This cover closes the underside of the electronics on a flying camera carrier and keeps rain off them. Depths count down from the underside of the carrier's top bar; the axis is vertical.

1. A hood covers it from above; its rim, at depth 0, is 375 mm across inside.
2. Electronics hang down to 61 mm deep, out to a radius of 133 mm. A round tray of 158 mm radius lies at 37 mm.
3. Two sheet tabs, front and back, each with an M4 nut 23 mm deep and 169.7 mm from the axis, lean inward by 5° toward the bottom. The cover comes off by hand at these.
4. A breaker's toggle points down at x = 110, y = 64, its tip 61 mm deep. A finger must reach it with the cover on.
5. A sheet strip crosses 107 mm below the bar, 20 mm behind the axis. Thumb screws hold it, and it is taken off before the cover.
6. Water that gets in must run out.

Volume: 20 a year, with little money for tools.

At 20 a year a one-sided forming mould is the affordable tool, so the bowl is vacuum-formed from ASA, which stands sunlight, with a 2 mm wall.

The rim is 348 mm across. It stands about 14 mm inside the hood's all round and 0.5 mm below it, so what drips from the hood falls outside the bowl. The two don't overlap in height, so spray driven almost level can still get in. The wall narrows by 5°, which frees it from the mould and matches the tabs. It starts 0.5 mm below the bar, so it doesn't press on it.

A 42 mm shoulder radius leads into a domed floor, 104 mm deep at the middle. That clears the strip by 3 mm. At 132 mm radius there is still about 75 mm of depth inside for the electronics. The dome brings water to the middle, where an 18 mm hole drains it.

Two 4.5 mm holes take the screws at the tabs. A 32 mm finger hole is cut square to the dome over the toggle, whose tip stays about 18 mm inside the outer surface, safe from knocks. All holes are trimmed after forming.

The part in build123d (millimetres):

```python
"""Bowl, drawn upside down: z is the depth below the top bar, y points to the front, and x runs opposite to the brief's."""

import math
from build123d import *

CUTTER_R = 3.5
SHEET = 2.28
CLEAR = {3: 3.4, 4: 4.5, 5: 5.5, 6: 6.6, 8: 9}
GROMMET_HOLE = 18
TUBE = 40
TOP_Z = 455
DRAFT, NOTCH_W, NOTCH_H, BOWL_GAP = 5, 41, 42, 0.5
BOWL = (174, 58, 104, 42, 2)
BOWL_SCREW_Z = 412
TAB_W = 20
TAB_OVER = 10
SEAM_Z = TOP_Z - TUBE / 2
DECK_Z = TOP_Z + TUBE / 2
BREAKER_AT = (110, 64)
FINGER_HOLE = 32
TRAY_DROP = 75
TRAY_Z = DECK_Z - TRAY_DROP - SHEET
CUT = Mode.SUBTRACT
BELOW = (Align.CENTER, Align.CENTER, Align.MAX)
FLIP = Rot(0, 180, 0)
CENTRE = [(0, 0)]


def aim(point, z, x=None):
    """A place at point whose z axis runs along z."""
    return Location(Plane(origin=point, x_dir=x, z_dir=z))


def on(z, spots):
    return [Pos(x, y, z) for x, y in spots]


def bore(places, d, depth, lead=0):
    """Holes that run down the z axis of each place."""
    with Locations(*places):
        Cylinder(d / 2, depth, align=BELOW, mode=CUT)
        if lead:
            Cone(d / 2, d / 2 + lead, lead, align=BELOW, mode=CUT)


def near(sketch, *spots):
    return [sketch.vertices().sort_by_distance((x, y, 0))[0] for x, y in spots]


def dome_wall(dome, height, outside=True):
    """Radius of a dome at that height from its rim."""
    return dome[0] - height * math.tan(math.radians(DRAFT)) - (0 if outside else dome[4] / math.cos(math.radians(DRAFT)))


def dome_tab(dome, from_rim, rise, t, angle):
    """A tab that touches the inside of a dome, rise above its sheet's underside: root radius, leg, bend angle, and its screw's place."""
    a = math.radians(angle)
    radius = math.sqrt(dome_wall(dome, from_rim, False) ** 2 - (TAB_W / 2) ** 2)
    to_hole = (rise - 2 * t * (1 - math.cos(a))) / math.sin(a)
    root = radius - 2 * t * math.sin(a) - to_hole * math.cos(a)
    return root, to_hole + TAB_OVER, angle, aim((radius, 0, rise), (math.sin(a), 0, -math.cos(a)))


def dome_screws(dome, tab, lift, turns):
    """Places on a dome's outer wall, in line with its tabs; lift is the height of their sheet."""
    radius = tab[3].position.X
    gap = (math.hypot(radius, TAB_W / 2) - radius) * math.cos(math.radians(DRAFT))
    return [Pos(0, 0, lift) * Rot(0, 0, turn) * tab[3] * Pos(0, 0, gap + dome[4]) for turn in turns]


FORE_AFT = (-90, 90)
BOWL_TAB = dome_tab(BOWL, SEAM_Z - BOWL_SCREW_Z, BOWL_SCREW_Z - TRAY_Z, SHEET, 90 - DRAFT)


def crown_radius(dome):
    _, shoulder, crown, _, _ = dome
    return (dome_wall(dome, shoulder) ** 2 + (crown - shoulder) ** 2) / (2 * (crown - shoulder))


def on_crown(dome, x, y):
    """A place on a dome's crown, square to it."""
    sphere = crown_radius(dome)
    rise = math.sqrt(sphere**2 - x**2 - y**2)
    return aim((x, y, dome[2] - sphere + rise), (x, y, rise))


def dome_body(dome, inside=False, skirt=0):
    """A drafted wall, a round shoulder and a spherical crown, from the rim at z = 0; or the room inside them."""
    rim, shoulder, crown, blend, wall = dome
    edge, sphere = dome_wall(dome, shoulder), crown_radius(dome)
    less = wall if inside else 0
    with BuildPart() as body:
        with BuildSketch(Plane.XZ) as section:
            Polygon((0, -skirt), (dome_wall(dome, -skirt, not inside), -skirt), (dome_wall(dome, crown, not inside), crown), (0, crown), align=None)
            with Locations((0, crown - sphere)):
                Circle(sphere - less, mode=Mode.INTERSECT)
            fillet(near(section, (edge, shoulder)), blend - less)
        revolve(axis=Axis.Z)
    return body.part


def dome_shell(dome, screws, notched):
    add(dome_body(dome))
    add(dome_body(dome, inside=True, skirt=1), mode=CUT)
    bore([p * Pos(0, 0, 1) for p in screws], CLEAR[4], dome[4] + 2)
    if notched:
        with BuildSketch(Plane.YZ) as notch:
            RectangleRounded(NOTCH_W, 2 * NOTCH_H, CUTTER_R)
        extrude(notch.sketch, dome[0], both=True, mode=CUT)


BOWL_HOLES = [FLIP * p for p in dome_screws(BOWL, BOWL_TAB, TRAY_Z - SEAM_Z, FORE_AFT)]

with BuildPart() as bowl:
    dome_shell(BOWL, BOWL_HOLES, notched=False)
    split(bisect_by=Plane.XY.offset(BOWL_GAP))
    bore(on(BOWL[2], CENTRE), GROMMET_HOLE, 2 * BOWL[4])  # drain
    bore([on_crown(BOWL, -BREAKER_AT[0], BREAKER_AT[1])], FINGER_HOLE, 2 * BOWL[4])

result = bowl.part
```
